In a flow cell, sample water must strike a 2.5 mm electrode squarely in its middle. This part brings it there from a hose. Datum: the top of the cell's lid, in mm.

- The lid is 5 thick and has an M3 × 0.5 hole. The chamber's ceiling lies 4.2 below the datum and the electrode 5 below.
- The outlet must not stand into the chamber.
- An M3 nut, 2.4 high, on a 0.5 PTFE washer locks the part from above. PTFE tape seals the thread.
- A silicone hose of 2.5 bore comes down from above. Its mouth stands 31 above the datum, and 5 of it needs holding.
- Flow is 1 mL/min at up to 0.2 bar. The hose gets light pulls by hand.
- Fresh or salt water, indoors. 5 a year.

A straight tube does it all: thread at the foot, barb at the top. Free-cutting brass C360 turns and threads cleanly, and is stiff enough at 3 mm to take a pull on the hose. Salt water attacks it slowly.

The 1 mm bore is well under the electrode's 2.5 mm, so the stream lands on its middle. The foot reaches 4.2 mm below the lid's top and ends level with the chamber's ceiling, 0.8 mm above the electrode. The M3 thread is 8 mm long. Lid, washer and nut need 4.2 + 0.5 + 2.4 = 7.1 mm of it. The nut can't pass the plain 3 mm tube above the thread, so it goes on from the foot, then the washer, before the part is screwed into the lid.

The tube rises 36 mm above the lid, so 5 mm of it stands in the hose. Its tip tapers to 2.3 mm, which enters the 2.5 mm bore easily. The barb then swells to the tube's full 3 mm, and behind its crest a 2.5 mm neck lets the stretched hose close in and hold.

The model, in build123d:

```python
"""Jet."""

from build123d import *

LID_T = 5
CHAMBER_H = 0.8
TUBE_D, TUBE_BORE = 3, 1  # the brass tube
BARB_TIP_D, BARB_ROOT_D, BARB_CONE, BARB_CREST, BARB_END = 2.3, 2.5, 2, 2.3, 3.5  # diameters, and lengths from the tip
JET_L = 36
JET_SEAT = LID_T - CHAMBER_H


def barb(tip, way=1):
    """Diameters and heights of a hose barb, rising, that points up if way is 1."""
    steps = [(TUBE_D, BARB_END), (BARB_ROOT_D, BARB_END), (BARB_ROOT_D, BARB_CREST), (TUBE_D, BARB_CREST), (TUBE_D, BARB_CONE), (BARB_TIP_D, 0)]
    return [(d, tip - way * back) for d, back in steps[::way]]


def make_stem(*outline):
    with BuildPart() as stem:
        with BuildSketch(Plane.XZ):
            Polygon(*[(d / 2, z) for d, z in [(TUBE_BORE, outline[0][1]), *outline, (TUBE_BORE, outline[-1][1])]], align=None)
        revolve(axis=Axis.Z)
    return stem.part


result = make_stem((TUBE_D, -JET_SEAT), *barb(JET_L))
```
